A toy robot shuffles on smooth floors with two tyred wheels side by side in each foot. Design the tyre.

- The wheel's rim is 18 mm across and tapers by 0.14 mm towards its open end. At the other end is a flange, 19.2 mm across and 0.9 mm thick.
- The two wheels face each other with their open ends together. From the flange's outer face to the plane between them is 7.3 mm.
- The axle runs 11 mm above the floor, at 120 rpm.
- The pair carries up to 4.5 N, the robot's whole weight.
- Children will push the robot along while its gears stand still. The tyre should then give way on its rim before the gear teeth suffer.
- It is put on by hand, without glue.
- 400,000 a year, four in each robot.

Grip on a smooth floor calls for a soft material, and 400,000 a year for a short cycle, so the tyre is injection moulded in TPE.

Its outside has to be 22 mm across on the rim, which the axle's height sets. But the rim stretches the outside too, by about 0.35 mm, so with a tyre moulded at 22 mm the axle would run nearly 0.2 mm too high. The tyre is therefore moulded at 21.65 mm, with 2 mm of rubber. On the rim, it stands 1.4 mm above the flange, so only the tyre touches the floor.

The bore is 17.6 mm on an 18 mm rim, a stretch of about 2%. It is enough to hold the tyre by friction, and a worker can still pull it on by hand. With no glue and no ribs, it can turn on the rim when the wheel is forced. The torque at which it slips has to be tested.

The bore tapers as the rim does. The tyre is 6.3 mm wide and ends 0.1 mm short of the middle plane, so the flange and the other tyre keep it in place. Its outer edges are rounded by 0.7 mm.

CAD program (FreeCAD, mm):

```python
"""Tyre."""

import FreeCAD as App
import Part
from FreeCAD import Vector

TYRE_D = 22  # on the rim
STRETCH = 0.35  # the rim widens the outside by this, so it is moulded smaller
RIM_D = 18
TYRE_WIDE = 7.2


def make_tyre():
    """Two lie back to back between the flanges of their wheels. Forced, they slip on the rims, as a clutch would."""
    section = Part.Face(Part.makePolygon([
        Vector(RIM_D / 2 - 0.2, 0, 0.9),
        Vector((TYRE_D - STRETCH) / 2, 0, 0.9),
        Vector((TYRE_D - STRETCH) / 2 - 0.06, 0, TYRE_WIDE),
        Vector(RIM_D / 2 - 0.27, 0, TYRE_WIDE),
        Vector(RIM_D / 2 - 0.2, 0, 0.9),
    ]))
    tyre = section.revolve(Vector(0, 0, 0), Vector(0, 0, 1), 360)
    outer = [e for e in tyre.Edges if isinstance(e.Curve, Part.Circle) and e.Curve.Radius > RIM_D / 2 + 0.5]
    return tyre.makeFillet(0.7, outer)


result = make_tyre()
Part.show(result)
```
